This piece turns the lift of a gripper's piston rod into the sideways travel of two jaws, pushing and pulling. Datum: centre of its seat on the rod, z up, jaws along y.

The rod has a 12 mm shoulder, a pilot 8.96 x 1.5 and an M5 thread; the screw head is 9.5 across and 2.75 high. In the +y jaw a sloping face passes y 14.8 at z 6.9 and leans 39° from z, lower parts further out. Behind it lies a groove 3.5 wide, closed at x 3.75, then a lip 3.2 thick that begins at x -2.5. The other jaw is the same, turned half round z. The jaws go on from the side.

Room: 15 wide, from the slot's floor at z -0.2 with the rod down, up to z 7.2 with it raised. One jaw may take the whole load, square to the slope: 1,380 N when pulled, 1,500 N when pushed. It runs greased, with some dust. Quantity: 1,500 a year.

The faces slide under load in dust, so the wedge is 16MnCr5, milled soft, case hardened and ground on its seat and hooks.

It is a bar 14.5 x 39.5 x 6.9 mm. Each end is cut to the 39° slope, and a groove from one side leaves an L-shaped hook behind it. Open to that side, the hook can be ground with a plain wheel and slipped into its jaw. Its tip reaches x 3.5, and the lip starts at -2.5, so the contact lies across the centre line and the pull hardly twists it.

The hook is 3.44 mm thick, which leaves 0.06 mm in the groove. Its 4.5 mm web, 5.5 mm from the load, sees 1,380 x 5.5/(8.9 x 4.5²/6) + 1,380/(8.9 x 4.5) = 287 MPa when pulled. When pushed, the jaw's face bears on the web too, and the load's middle is only 3 mm from the web's: 1,500 x 3/(8.9 x 4.5²/6) + 1,500/(8.9 x 4.5) = 187 MPa. Roots are R0.5.

A bore 10 x 2.9 mm sinks the screw head, since there is only 0.3 mm above. The pilot's seat is 1.7 mm deep, so the shoulder bears first.

The part in FreeCAD (millimetres):

```python
"""Wedge."""

import FreeCAD as App
import Part
from FreeCAD import Vector
from math import cos, radians, tan

EDGE = 0.3  # chamfer on edges and mouths
SLOT_FLOOR = 33.5  # from the gripper's foot
ROOT = 0.5  # radius in the loaded corners of hardened pieces, and the chamfer that clears it
SEAT_EDGE = 0.2
PILOT_D = 9
ROD_SCREW_HOLE = 5.5
WEDGE_ANGLE = 39  # from the piston axis
HEAD_WIDTH, HEAD_HEIGHT, HEAD_LENGTH = 14.5, 6.9, 39.5
HOOK_Y = 14.8  # where the jaw's slope passes the top of the head
HOOK_THICKNESS, LIP_THICKNESS = 3.5, 3.2
HOOK_TIP, LIP_TIP = 3.5, -2.5  # in x, on the +y side
HOOK_PLAY, SIDE_PLAY, LIP_PLAY = 0.06, 0.25, 0.3
BLUNT = 0.5  # a land where a slope runs out
WEDGE_BORE_D, WEDGE_BORE_DEPTH, WEDGE_PILOT_DEPTH = 10, 2.9, 1.7  # for the screw's head and the rod
HEAD_Z = SLOT_FLOOR + 0.2  # the wedge's seat, from the gripper's foot: it stays over the slot's floor
HEAD_TOP = HEAD_Z + HEAD_HEIGHT


def hole(*steps, mouth=EDGE):
    """The room of a stepped hole that runs down from z = 0: steps are (diameter, depth), mouth is its chamfer."""
    outline, top = [(0, 0), (steps[0][0] / 2 + mouth, 0)], mouth
    for d, depth in steps:
        outline += [(d / 2, -top), (d / 2, -depth)]
        top = depth
    outline += [(0, -top), (0, 0)]
    profile = Part.Face(Part.makePolygon([Vector(x, 0, z) for x, z in outline]))
    return profile.revolve(Vector(0, 0, 0), Vector(0, 0, 1), 360)


def flank(z, behind=0):
    """The y, at height z from the gripper's foot with the jaws shut, of a plane that lies `behind` the jaw's slope, toward the axis."""
    return HOOK_Y + (HEAD_TOP - z) * tan(radians(WEDGE_ANGLE)) - behind / cos(radians(WEDGE_ANGLE))


def across_slope(origin_z):
    """The plane of a hook's section, for a piece whose origin stands at origin_z: its y points from the jaw's slope toward the axis."""
    return App.Placement(Vector(0, HOOK_Y, HEAD_TOP - origin_z), App.Rotation(Vector(1, 0, 0), 180 + WEDGE_ANGLE))


# Each end has a slope, and behind it a groove from one side, which leaves the hook
wedge = Part.makeBox(HEAD_WIDTH, HEAD_LENGTH, HEAD_HEIGHT, Vector(-HEAD_WIDTH / 2, -HEAD_LENGTH / 2, 0))
face, back, floor = HOOK_PLAY / 2, HOOK_THICKNESS - HOOK_PLAY / 2, LIP_TIP - SIDE_PLAY
middle = HOOK_THICKNESS + LIP_THICKNESS + LIP_PLAY
points = [
    (-HEAD_WIDTH, -HEAD_HEIGHT), (HEAD_WIDTH, -HEAD_HEIGHT), (HEAD_WIDTH, middle), (floor, middle), (floor, back),
    (HOOK_TIP - ROOT, back), (HOOK_TIP, back - ROOT), (HOOK_TIP, face + ROOT), (HOOK_TIP - ROOT, face), (-HEAD_WIDTH, face),
]
section = Part.Face(Part.makePolygon([Vector(x, y, -2 * HEAD_HEIGHT) for x, y in points + points[:1]]))
groove = section.extrude(Vector(0, 0, 4 * HEAD_HEIGHT))
corners = [e for e in groove.Edges if abs(e.CenterOfMass.x - floor) < 1e-6 and abs(e.CenterOfMass.z) < 1e-6]
groove = groove.makeFillet(ROOT, corners)
groove = groove.transformed(across_slope(HEAD_Z).toMatrix())

# The hook's upper edge ends blunt
blunt = Part.makeBox(
    HEAD_WIDTH, 2 * BLUNT, 2 * BLUNT,
    Vector(floor + ROOT, flank(HEAD_TOP - BLUNT, back) - 2 * BLUNT, HEAD_HEIGHT - BLUNT),
)

for turn in (180, 0):
    for tool in (groove, blunt):
        wedge = wedge.cut(tool.rotated(Vector(0, 0, 0), Vector(0, 0, 1), turn))

bore = hole((WEDGE_BORE_D, WEDGE_BORE_DEPTH), (ROD_SCREW_HOLE, HEAD_HEIGHT), mouth=SEAT_EDGE)
wedge = wedge.cut(bore.translated(Vector(0, 0, HEAD_HEIGHT))).removeSplitter()
seat = [
    e for e in wedge.Edges
    if isinstance(e.Curve, Part.Circle)
    and abs(e.Curve.Radius - WEDGE_BORE_D / 2) < 1e-6
    and abs(e.CenterOfMass.z - (HEAD_HEIGHT - WEDGE_BORE_DEPTH)) < 1e-6
]
wedge = wedge.makeFillet(SEAT_EDGE, seat)
pilot = hole((PILOT_D, WEDGE_PILOT_DEPTH))
wedge = wedge.cut(pilot.rotated(Vector(0, 0, 0), Vector(1, 0, 0), 180))

result = wedge.removeSplitter()
Part.show(result)
```
